- Closes the service opening in a cabinet's rear panel, and comes off from outside for the air filter, the fan and screws under the table.
- Opening: 540 wide, 450 high, corners rounded to 20 mm. Datum: its middle.
- The panel has six M4 nuts, at −270, 0 and 270 mm across, and 236 above and below.
- Ventilation slots end 252 mm below the datum and must stay free. The panel's upper edge is 279 above it.
- The frame's posts stand 2.5 mm proud of the panel; the cover should stay behind them.
- Keeps dust and fingers out; no pressure. 60 a year.

A flat plate is enough here. Folded edges would stand out past the posts or foul the panel.

I cut it from 1.5 mm DC01, so its face stays 1 mm behind the posts. At 584 x 494 mm it laps the opening by 22 mm all round. The screws need that lap, and the lower edge, 247 mm from the datum, still clears the ventilation slots by 5 mm.

The six holes are 4.5 mm, 11 mm in from the upper and lower edges. The short sides have no screw between top and bottom, 472 mm apart. The sheet may gape a little there, which is fair for a cover that only keeps out dust and fingers, and it saves screws at each service.

The cover weighs 3.4 kg, light enough to hold with one hand. Its corners are rounded to 8 mm, then it is powder-coated.

CAD program (build123d, mm):

```python
"""Service cover. Comes off from outside, for the air filter, the fan and the table's screws"""

from collections import namedtuple
from build123d import *

SHEET_T = 1.5
SERVICE_W = 540
SERVICE_H = 450
SERVICE_LAP = 22
WAY = {"+X": (1, 0, 0), "-X": (-1, 0, 0), "+Y": (0, 1, 0), "-Y": (0, -1, 0), "+Z": (0, 0, 1), "-Z": (0, 0, -1)}
CLEARANCE = {2: 2.4, 2.5: 2.9, 3: 3.4, 4: 4.5, 5: 5.5, 6: 6.6, 8: 9, 10: 11}
UNDER_FACE = (Align.CENTER, Align.CENTER, Align.MAX)
Holes = namedtuple("Holes", "kind d way points depth through mouth recess pitch", defaults=(True, 0, None, 0))


def vector(way):
    return Vector(WAY[way] if isinstance(way, str) else way)


def at(point, way="+Z", along=None):
    """The place whose z axis points along way, and whose x axis along the other."""
    return Plane(point, x_dir=vector(along) if along else None, z_dir=vector(way)).location


def row(count, pitch, middle=0):
    return [middle + (k - (count - 1) / 2) * pitch for k in range(count)]


def both(size):
    return (-size / 2, size / 2)


def grid(xs, ys, zs):
    xs, ys, zs = (v if isinstance(v, (list, tuple)) else [v] for v in (xs, ys, zs))
    return [(x, y, z) for x in xs for y in ys for z in zs]


def cleared(thread, way, points, depth):
    return Holes("drill", CLEARANCE[thread], way, points, depth)


def pilot(holes):
    """Diameter and depth of the hole that is drilled before a tap or reamer."""
    if holes.kind == "tap":
        return round(holes.d - holes.pitch + 0.001, 2 if holes.d < 3 else 1), holes.depth + 3 * holes.pitch
    return round(holes.d - 0.16, 1) if holes.d < 13 else holes.d - 0.5, holes.depth + 1


def drill(builder, *groups):
    """Cuts groups of holes. The part keeps its blank and its hole table for the shop."""
    blank = builder.part
    for holes in groups:
        with Locations(*[at(point, holes.way) for point in holes.points]):
            if holes.kind == "ball":
                with Locations((0, 0, holes.d / 2 - holes.depth)):
                    Sphere(holes.d / 2, mode=Mode.SUBTRACT)
            else:
                Cylinder(holes.d / 2, holes.depth, align=UNDER_FACE, mode=Mode.SUBTRACT)
            if holes.kind in ("tap", "ream") and not holes.through:
                Cylinder(pilot(holes)[0] / 2, pilot(holes)[1], align=UNDER_FACE, mode=Mode.SUBTRACT)
            if holes.recess:
                Cylinder(holes.recess[0] / 2, holes.recess[1], align=UNDER_FACE, mode=Mode.SUBTRACT)
            if holes.mouth:
                Cone(holes.d / 2, holes.mouth / 2, (holes.mouth - holes.d) / 2, align=UNDER_FACE, mode=Mode.SUBTRACT)
    builder.part.blank, builder.part.holes = blank, groups


FRONT = Plane((0, 0, 0), x_dir=(1, 0, 0), z_dir=(0, 1, 0))
SERVICE_SCREWS = (row(3, SERVICE_W / 2), both(SERVICE_H + SERVICE_LAP))
SERVICE_HOLES = cleared(4, "-Y", grid(SERVICE_SCREWS[0], 0, SERVICE_SCREWS[1]), SHEET_T)

with BuildPart() as cover:
    with BuildSketch(FRONT):
        RectangleRounded(SERVICE_W + 2 * SERVICE_LAP, SERVICE_H + 2 * SERVICE_LAP, 8)
    extrude(amount=SHEET_T)
    drill(cover, SERVICE_HOLES)

result = cover.part
```
